A quadcopter's 2 mm roof is weak beside the slots where two camera uprights pass through it. This piece lies on the roof, one on each side, and backs it up there. One shape must serve both sides; 6,000 a year.

For the side drawn, x runs towards the tail from mid-body and y outward. M3 screws come down through it into posts at (-59.5, 19.5) and (-29, 15). The upright is 2 mm thick, centred on y = 15, and its neck runs from x = -56.5 to -37.2. Above the roof the upright leans forward over its slot, and your piece has to go on after it is standing.

The roof has openings inside y = 9, and its edge is at y = 23.8 by the post at x = -59.5, 18.6 at x = -36 and 19.8 by the other post. The battery's pad begins at x = -23.7. In a crash the upright is pulled forward with 75 N; the roof's slot takes that push.

Backing up the roof means tying together the two screws at either end of its slot, so the strip runs from one to the other. It is routed from 2 mm carbon and epoxy sheet, which doubles the roof there. Phenolic laminate will do for a fit sample.

Its own slot is 21.3 mm long for a 19.3 mm neck. The extra length lets the strip slide down the leaning upright with its tail raised, then lie flat. Since the roof takes the forward push, this slot can have plain round ends. At 2.1 mm wide it steadies the upright sideways.

The strip spans x = -64 to -24.2, just short of the pad, and its inner edge at y = 10.2 keeps off the roof's openings. Both faces have the same 0.3 mm chamfer, so it can be turned over for the other side.

CAD program (CadQuery, mm):

```python
"""Ear strip."""

import cadquery as cq

PLATE_T = 2
PLATE_CHAMFER = 0.3  # on the outline, both faces
SCREW_HOLE = 3.2  # ISO 273, fine series
NOSE_POST, FRONT_POST = (-59.5, 19.5), (-29, 15)
BAY_W = 28  # standard 28 mm FPV camera
CHEEK_Y = (BAY_W + PLATE_T) / 2
TAB_PLAY = 0.1  # of the upright in the slot, across only
TAB_SLOT_W = PLATE_T + TAB_PLAY
STRIP_SLOT = (-57.6, -36.3)  # longer than the neck, so that the strip slides down the sloping ear
STRIP_OUTLINE = [(-64, 11.3, 2), (-58, 10.2, 6), (-24.2, 10.2, 4.7), (-24.2, 19.8, 4.7), (-33.5, 19.8, 2), (-36, 18.6, 2),
                 (-52.5, 20.3, 2), (-56.3, 23.8, 2), (-61.3, 23.8, 2), (-64, 21, 2)]


def shape(corners, thickness):
    """A polygon whose corners each have their own radius."""
    body = cq.Workplane("XY").polyline([corner[:2] for corner in corners]).close().extrude(thickness)
    for x, y, radius in corners:
        corner_edge = cq.selectors.NearestToPointSelector((x, y, thickness / 2))
        body = body.edges("|Z").edges(corner_edge).fillet(radius)
    return body


start, end = STRIP_SLOT
slot = (
    cq.Workplane("XY")
    .pushPoints([((start + end) / 2, CHEEK_Y)])
    .slot2D(end - start, TAB_SLOT_W)
    .extrude(PLATE_T)
)
holes = cq.Workplane("XY").pushPoints([NOSE_POST, FRONT_POST]).circle(SCREW_HOLE / 2).extrude(PLATE_T)

strip = (
    shape(STRIP_OUTLINE, PLATE_T)
    .faces("|Z").edges().chamfer(PLATE_CHAMFER)
    .cut(slot)
    .cut(holes)
)

result = strip
```
